Two cables and an air hose run up inside a robot's upper arm and must not creep as the arm swings. We need a block that holds all three against a flat web, at two places in each arm, so 200 a year for 100 robots. The web is 10 thick and has three 5.5 holes, 38 apart, for M5 screws 25 long put in from its other side. Measured from the middle hole toward one side, the leads lie at 9 (Ø8 cable), 19.5 (Ø8 hose) and 29 (Ø5 cable). The arm's side plates are 96 apart.

The screws come from the far side of the web, and a spanner would hardly reach a nut inside the arm, so the block itself carries the threads. I mill it from acetal, which is kind to cable jackets and takes an M5 thread; at 200 a year a mould would not pay.

It measures 94 × 22 × 16. The screws pass the web with 15 mm left, which fills nearly the whole thickness with thread. Each lead has its own straight groove, as wide as the lead and 0.4 shallower: 7.6, 7.6 and 4.6 deep. When the block is drawn down onto the web, every lead is squeezed by the same 0.4, and the hose stays open. At least 2.5 mm of material stands between neighbouring grooves and screws.

CAD program (build123d, mm):

```python
"""Cable clamp. Inside the arm; its screws draw it onto the leads, each in a groove a little shallower than itself."""

import math
from build123d import *

ARM_Y = 48
CLAMP_H = 22
CLAMP_SCREW_Y = (-38, 0, 38)
CLAMP_W, CLAMP_BLOCK, CLAMP_SQUEEZE = 2 * ARM_Y - 2, 16, 0.4
ARM_LEADS = {"tool": (9, 8), "air": (19.5, 8), "sensors": (29, 5)}      # distance from the middle screw toward -x, and diameter
CUT = Mode.SUBTRACT


def sin(angle):
    return math.sin(math.radians(angle))


def cos(angle):
    return math.cos(math.radians(angle))


def outline(*points):
    """A face through corners (x, y), or (x, y, radius) where they are rounded."""
    spots, runs = [Vector(p[0], p[1]) for p in points], []
    for k, p in enumerate(points):
        here, back, on = spots[k], (spots[k - 1] - spots[k]).normalized(), (spots[(k + 1) % len(spots)] - spots[k]).normalized()
        if len(p) > 2 and p[2]:
            half = back.get_angle(on) / 2
            reach = p[2] * cos(half) / sin(half)
            runs.append((here + back * reach, here + (back + on).normalized() * (p[2] / sin(half) - p[2]), here + on * reach))
        else:
            runs.append((here,))
    return joined(runs)


def joined(runs):
    """A face from points and three-point arcs in turn, with lines between them."""
    edges = []
    for run, following in zip(runs, runs[1:] + runs[:1]):
        if len(run) == 3:
            edges.append(Edge.make_three_point_arc(*run))
        if (run[-1] - following[0]).length > 1e-6:
            edges.append(Edge.make_line(run[-1], following[0]))
    return Face(Wire(edges))


def oblong(x0, x1, y0, y1, radius=0):
    return outline((x0, y0, radius), (x1, y0, radius), (x1, y1, radius), (x0, y1, radius))


def panel(length, width, radius=0, centre=(0, 0)):
    return oblong(centre[0] - length / 2, centre[0] + length / 2, centre[1] - width / 2, centre[1] + width / 2, radius)


def pad(face, z0, z1, on=Plane.XY, mode=Mode.ADD):
    """Extrudes a face from z0 to z1 along the normal of the plane it is drawn on."""
    extrude(face.moved(on.offset(min(z0, z1)).location), amount=abs(z1 - z0), dir=on.z_dir, mode=mode)


def boss(diameter, z0, z1, points=((0, 0),), on=Plane.XY, mode=Mode.ADD):
    with Locations(*[on.location * Pos(u, v, (z0 + z1) / 2) for u, v in points]):
        Cylinder(diameter / 2, abs(z1 - z0), mode=mode)


def hole(diameter, z0, z1, points=((0, 0),), on=Plane.XY):
    boss(diameter, z0, z1, points, on, CUT)


with BuildPart() as clamp:
    pad(panel(CLAMP_W, CLAMP_H, 2), 0, CLAMP_BLOCK)
    for y, diameter in ARM_LEADS.values():
        pad(panel(diameter, CLAMP_H, 0, (-y, 0)), 0, diameter - CLAMP_SQUEEZE, mode=CUT)
    hole(5, 0, CLAMP_BLOCK, [(y, 0) for y in CLAMP_SCREW_Y])

result = clamp.part
```
